A strip of brass terminals, 4.6 mm wide with wings 4.2 mm high, slides along a flat track to a cut-off punch. Design the guide for its left edge. It must also hold the strip down near the punch, which drags the cut end upward as it rises.

Positions run rearward from the punch's rear face, sideways from the strip's centreline, and up from the track.

- The flat surface runs from the punch back to 140.4. M5 threads in it lie 12.5 mm to the left, at 36.9 and 132.4.
- The right guide's face is 2.4 mm to the right, and its top at height 8. An entry plate lies across both guides at the rear.
- A column stands 19 mm to the left, from 2.4 to 65.4.
- The feed pawl's holder passes over at height 11. The pawl itself works in the channel, behind 25.

The side position should be adjustable. The strip moves 22 mm a stroke, up to 120 times a minute, in a dry workshop. Yearly need: 600.

Brass rubs along this edge all day, so the guide is 42CrMo4, milled, nitrided, ground and blackened.

Its inner face stands 2.4 mm from the centreline. With the right guide that makes a 4.8 mm channel, 0.1 mm a side for the strip. The last 6 mm at the rear flares out by 2 mm, so that a new strip finds its way in.

The bar is 8 mm high, level with the other guide, because the entry plate rests on both. It starts 2.4 mm behind the punch. There a lip reaches 4.4 mm across the channel for the first 8 mm, then tapers away over about 7 mm, well ahead of the pawl. Its underside is at height 4.8: the wings pass with 0.6 mm to spare, and the strip can rise no further when the punch pulls.

Two 5.5 mm slots, open to the outer edge, take the screws. The bar ends 18 mm from the centreline, so it can be moved out by 1 mm before it meets the column.

The model, in OpenSCAD:

```openscad
// Left guide. y runs rearward, with the punch's rear face at y = 19.6; the track's surface is at z = 37.

$fn = 96;

BARREL_H = 4.2;
CLEAR = 5.5;  // M5
THROAT_Y = 22;
STRIP_Z = 37;
TRACK_END = 160;
TRACK_X = -18;
CHANNEL = 2.4;
GUIDE_TOP = 45;
GUIDE_SCREW_X = -12.5;
GUIDE_SCREW_Y = [56.5, 152];
LIP_Y = 30;
LIP_X = 2;
LIP_UNDER = STRIP_Z + BARREL_H + 0.6;
LIP_R = 6;
eps = 0.01;

module slot(length, width) {
    hull()
        for (x = [-length / 2, length / 2])
            translate([x, 0]) circle(d = width);
}

// A bar with a flared mouth, and open slots to set it sideways.
module guide_blank(side, outer, screw_x) {
    inner = side * CHANNEL;
    translate([0, 0, STRIP_Z])
        difference() {
            linear_extrude(GUIDE_TOP - STRIP_Z)
                polygon([
                    [inner, THROAT_Y], [outer, THROAT_Y], [outer, TRACK_END],
                    [inner + side * 2, TRACK_END], [inner, TRACK_END - 6]
                ]);
            for (y = GUIDE_SCREW_Y)
                translate([screw_x + side * 4, y, -eps])
                    linear_extrude(GUIDE_TOP - STRIP_Z + 2 * eps)
                        slot(11, CLEAR);
        }
}

// keeps the strip down as the punch rises
module lip() {
    turn = 90 - atan2(4, LIP_X + CHANNEL);  // between the channel wall and the slanted edge
    arc_y = LIP_Y + 4 + LIP_R * tan(turn / 2);
    steps = 16;
    translate([0, 0, LIP_UNDER])
        linear_extrude(GUIDE_TOP - LIP_UNDER)
            polygon(concat(
                [[-CHANNEL - 1, THROAT_Y], [-CHANNEL - 1, LIP_Y + 12], [-CHANNEL, LIP_Y + 12]],
                [for (i = [0 : steps])
                    let (a = 180 + turn * i / steps)
                    [-CHANNEL + LIP_R * (1 + cos(a)), arc_y + LIP_R * sin(a)]],
                [[LIP_X, LIP_Y], [LIP_X, THROAT_Y]]
            ));
}

union() {
    guide_blank(-1, TRACK_X, GUIDE_SCREW_X);
    lip();
}
```
